This part holds 2 to 3 ml of protein solution in a centrifuge, at up to 2.5 MPa, and keeps the last 8 µl for a pipette. Datum: vertical axis, z = 0 at the clamp sleeve's foot, y to the back; mm.
- Sleeve: tapered bore, 12.56 across at its top, z 23.9, 3° a side, free from z 1.4. Snap pockets 0.15 deep, radius 0.9, 40° long, left and right, z 22.7.
- Filter: 8.6 × 18.8 × 0.2, centre y 1.35, z 12.9, top leaning back 3°; needs a 0.8 sealing border.
- Backing plate: completes the cone. Its face lies 0.8 behind the filter's seat, with melt ridges 9.3 apart and a panel the filter's size. Filtrate leaves below, air enters above, 7 wide.
- Cap: grips a 12.3 neck from z 63.9 to 81; needs air.

Everything passes a 17 bore. Mark 1, 1.5 and 2 ml. 500,000 yearly.

The contents must be seen and the cone stays under load, so the body is clear polycarbonate, injection moulded round a long core drawn from the mouth. That core needs draft, so the bore narrows from 8.2 at 0.5° a side. At about 50 µl per mm the marks stay readable.

The filter sits in a rebate 0.7 deep, round a 7 × 17.2 window. This leaves the 0.8 border and lets the plate's panel locate itself. A groove 3.5 wide guides the pipette to a pocket that ends 1.9 below the window, so filtration in a swinging bucket stops with 8 µl left.

Left solid, the cone would be about 4 thick before the groove. It is cored to 1.6, and two ribs 1.1 wide still reach the sleeve. Two beads, 30° long, enter the snap pockets. A flange at z 23.9 stops the sleeve and one at 63.9 the cap. A groove 0.2 deep down the neck lets air in.

The model, in FreeCAD:

```python
"""Body."""

import math

import FreeCAD as App
import Part
from FreeCAD import Vector

draft_angle = 0.5
side_draft, face_draft = math.tan(math.radians(draft_angle)), math.tan(math.radians(2))
wall = 1.0
edge_r, lead_in = 0.3, 0.5
height, barrel_d = 81, 12.3
top_flange_d, top_flange_z, neck_z = 15.6, 62.1, 63.9
flange_d, flange_z, barrel_z = 16.6, 23.9, 27
flange_ease = (flange_d - barrel_d) / 2 * face_draft
bore_d, funnel_z, funnel_top = 8.2, 58.5, 63
vent_w, vent_deep = 1.4, 0.2
ramp_top = 37
ramp_y, ramp_z, throat_z = 2.8, 25.8, 24  # the floor from ramp to throat slopes at 43 degrees
window_w, window_h, window_z, window_r = 7, 17.2, 4.3, 0.8  # 1.2 cm2
window_mid = window_z + window_h / 2
groove_w, pocket_z = 3.5, 2.4  # the pipette groove ends in the 8 microlitre dead stop; angled rotors leave 18 to 30
channel_deep, low_wall, groove_t, groove_r = 1.1, 0.7, 1.4, 0.5  # front to back, at the window's lower edge
flare_z, chute_z = 17.5, 19  # groove and channel open into the bore above these
front_wall, flute_top = 1.6, 22.5  # the cone's front is cored out down to this wall
taper = math.tan(math.radians(3))
cone_d, cone_z, foot_r = 12.6, 1.4, 1.0
seat_y, shoulder_z = 0.9, 23.5  # the membrane's seat leans with the cone; its place at the window's lower edge
rib_w, rib_r = 1.1, 0.3
bead_z = 22.7
bead_r = 0.9
bead_h = 0.15
bead_angle = 30
seal_w = 0.8
membrane_r = 0.6
membrane_w, membrane_h = window_w + 2 * seal_w, window_h + 2 * seal_w
rebate_deep, rebate_play = 0.7, 0.1
drains = 7
drain_pitch = 1.0
body_marks = (38.5, 48.8, 58.5)
tick_x, tick_l, tick_w, tick_deep = 3, 2.6, 0.35, 0.2


def cone_r(z):
    return cone_d / 2 - (flange_z - z) * taper


def bore_r(z):
    return bore_d / 2 - (funnel_z - z) * side_draft


def flat_y(z):
    """The membrane's seat."""
    return seat_y + (z - window_z) * taper


def back_y(z):
    """The back of the throat, and of the pipette groove and the pocket below it."""
    return flat_y(z) - low_wall - (wall - low_wall) * (z - window_z) / window_h


def groove_y(z):
    """The front of the pipette groove, which widens upward as a tip does."""
    return back_y(window_z) - groove_t - (z - window_z) * taper


channel_y = seat_y - channel_deep
seat = App.Placement(Vector(0, flat_y(window_mid), window_mid),
                     App.Rotation(Vector(0, 0, 1), Vector(0, 1, -taper)))  # its normal points to the plate
seat_normal = seat.Rotation.multVec(Vector(0, 0, 1))


def profile(corners, radii=None):
    """A face with straight sides, whose corners can be round."""
    turns = []
    for i, corner in enumerate(corners):
        radius = radii[i] if radii else 0
        if not radius:
            turns.append([corner])
            continue
        before = (corners[i - 1] - corner).normalize()
        after = (corners[(i + 1) % len(corners)] - corner).normalize()
        half = before.getAngle(after) / 2
        reach = radius / math.tan(half)
        inward = (before + after).normalize()
        turns.append([corner + before * reach,
                      corner + inward * (radius / math.sin(half) - radius),
                      corner + after * reach])
    edges = []
    for i, turn in enumerate(turns):
        edges.append(Part.LineSegment(turns[i - 1][-1], turn[0]).toShape())
        if len(turn) == 3:
            edges.append(Part.Arc(*turn).toShape())
    return Part.Face(Part.Wire(edges))


def turned(points, radii=None):
    """A profile of radii and heights, revolved about the axis."""
    face = profile([Vector(0, y, z) for y, z in points], radii)
    return face.revolve(Vector(0, 0, 0), Vector(0, 0, 1), 360)


def across(points, half_w):
    """A profile in y and z, extruded to both sides."""
    return profile([Vector(-half_w, y, z) for y, z in points]).extrude(Vector(2 * half_w, 0, 0))


def panel(width, length, radius=0):
    """A rectangle in the middle of the seat."""
    x, y = width / 2, length / 2
    face = profile([Vector(-x, -y, 0), Vector(x, -y, 0), Vector(x, y, 0), Vector(-x, y, 0)], 4 * [radius])
    face.Placement = seat
    return face


def ticks(levels, floor):
    """A pair of ticks at each level of the front, sunk down to the solid floor."""
    marks = [Part.makeBox(tick_l, flange_d / 2, tick_w,
                          Vector(side * tick_x - tick_l / 2, -flange_d / 2, z - tick_w / 2))
             for z in levels for side in (-1, 1)]
    return Part.makeCompound(marks).cut(floor)


def beads(angle):
    """The two beads on the cone's sides."""
    x = cone_r(bead_z) + bead_h - bead_r
    low, high = Vector(x, 0, bead_z - bead_r), Vector(x, 0, bead_z + bead_r)
    bead = Part.Face(Part.Wire([Part.Arc(low, Vector(x + bead_r, 0, bead_z), high).toShape(),
                                Part.LineSegment(high, low).toShape()]))
    arc = bead.revolve(Vector(0, 0, 0), Vector(0, 0, 1), angle)
    return [arc.rotated(Vector(0, 0, 0), Vector(0, 0, 1), start - angle / 2) for start in (0, 180)]


def flute(x, width):
    """A drafted slot with round corners, which opens to the front and runs upward."""
    deep = cone_d / 2
    foot, mouth = width / 2 - deep * side_draft, width / 2
    face = profile([Vector(x - mouth, -front_wall - deep, 0), Vector(x - foot, -front_wall, 0),
                    Vector(x + foot, -front_wall, 0), Vector(x + mouth, -front_wall - deep, 0)],
                   [0, rib_r, rib_r, 0])
    return face.extrude(Vector(0, 0, flange_z))


def groove():
    """The pipette groove, with the dead-stop pocket at its foot. Its flare is steep enough to drain in a 25 degree rotor."""
    room = across([(groove_y(pocket_z), pocket_z), (back_y(pocket_z), pocket_z), (back_y(shoulder_z), shoulder_z),
                   (-bore_r(shoulder_z), shoulder_z), (groove_y(flare_z), flare_z)], groove_w)
    low = groove_w / 2 - window_z * side_draft
    high = groove_w / 2 + (flange_z - window_z) * side_draft
    sides = profile([Vector(-low, -cone_d, 0), Vector(low, -cone_d, 0),
                     Vector(high, -cone_d, flange_z), Vector(-high, -cone_d, flange_z)])
    room = room.common(sides.extrude(Vector(0, 2 * cone_d, 0))).Solids[0]
    return room.makeFillet(groove_r, [e for e in room.Edges if e.CenterOfMass.z < shoulder_z - 0.1])


def reservoir():
    """The room in the body: neck, funnel, barrel, throat, pipette groove and dead-stop pocket."""
    mouth_r = barrel_d / 2 - wall
    room = turned([(0, pocket_z), (bore_r(pocket_z), pocket_z), (bore_d / 2, funnel_z),
                   (mouth_r - (height - funnel_top) * side_draft, funnel_top), (mouth_r, height - lead_in),
                   (mouth_r + edge_r, height), (0, height)])
    # the front wall, which slopes into the channel beside the groove
    front = across([(-bore_d, 0), (back_y(chute_z), 0), (back_y(chute_z), chute_z - back_y(chute_z) + channel_y),
                    (-bore_d, chute_z + bore_d + channel_y)], bore_d)
    # the back wall: ramp, floor, throat and the pocket's low wall
    back = across([(back_y(0), 0), (barrel_d, 0), (barrel_d, ramp_top), (bore_r(ramp_top), ramp_top),
                   (ramp_y, ramp_z), (back_y(throat_z), throat_z)], bore_d)
    return room.cut(front.cut(groove())).cut(back).removeSplitter()


def back_room():
    """What the body's back leaves free: the plate's place, the rebate with the drains' way out at both ends, and the thin channel."""
    plate = panel(flange_d, 2 * flange_z).translated(seat_normal * rebate_deep).extrude(seat_normal * cone_d)
    rebate = panel(membrane_w + 2 * rebate_play, membrane_h + 2 * rebate_play, membrane_r + rebate_play)
    rebate = rebate.extrude(Vector(0, 2 * rebate_deep, 0))
    drain = panel(drains * drain_pitch, 2 * flange_z).extrude(Vector(0, 2 * rebate_deep, 0))
    window = panel(window_w, window_h, window_r).extrude(Vector(0, -bore_d, 0))
    room = plate.multiFuse([rebate, drain, window]).removeSplitter()

    def shoulder(y):
        return shoulder_z + (y - flat_y(shoulder_z)) * side_draft

    limits = across([(channel_y, 0), (flange_d, 0), (flange_d, shoulder(flange_d)),
                     (channel_y, shoulder(channel_y))], flange_d)
    return room.common(limits)


def front_room():
    """What is cored out of the cone's front: a flat pane before the groove and a flute on each side, with two ribs between them."""
    side_w = cone_d / 2
    side_x = groove_w / 2 + rib_w + side_w / 2
    pane = flute(0, groove_w)
    pane.Placement = App.Placement(Vector(0, groove_y(0), 0),
                                   App.Rotation(Vector(0, 0, 1), Vector(0, -taper, 1)))
    sides = [flute(x, side_w).translated(Vector(0, channel_y, 0)) for x in (-side_x, side_x)]
    # they run out at 1 in 2 on a cone round the throat
    limits = turned([(0, 0), (cone_d, 0), (cone_d, flute_top), (cone_r(flute_top), flute_top),
                     (0, flute_top - 2 * cone_r(flute_top))])
    return Part.makeCompound([slot.common(limits) for slot in [pane] + sides])


r = barrel_d / 2
body = turned([(0, cone_z), (cone_r(cone_z), cone_z + cone_r(cone_z) * face_draft), (cone_d / 2, flange_z),
               (flange_d / 2, flange_z + flange_ease), (flange_d / 2, barrel_z - flange_ease), (r, barrel_z),
               (r, top_flange_z), (top_flange_d / 2, top_flange_z + flange_ease), (top_flange_d / 2, neck_z - flange_ease),
               (r, neck_z), (r, height), (0, height)],
              [0, foot_r] + 9 * [edge_r] + [0])
body = body.multiFuse(beads(bead_angle)).removeSplitter()
# vents the cap, down the neck and over the flange
body = body.cut(Part.makeBox(vent_w, r, height - top_flange_z, Vector(-vent_w / 2, r - vent_deep, neck_z - vent_deep)))
for room in (reservoir(), back_room(), front_room(), ticks(body_marks, Part.makeCylinder(r - tick_deep, height))):
    body = body.cut(room)

result = body.removeSplitter()
Part.show(result)
```
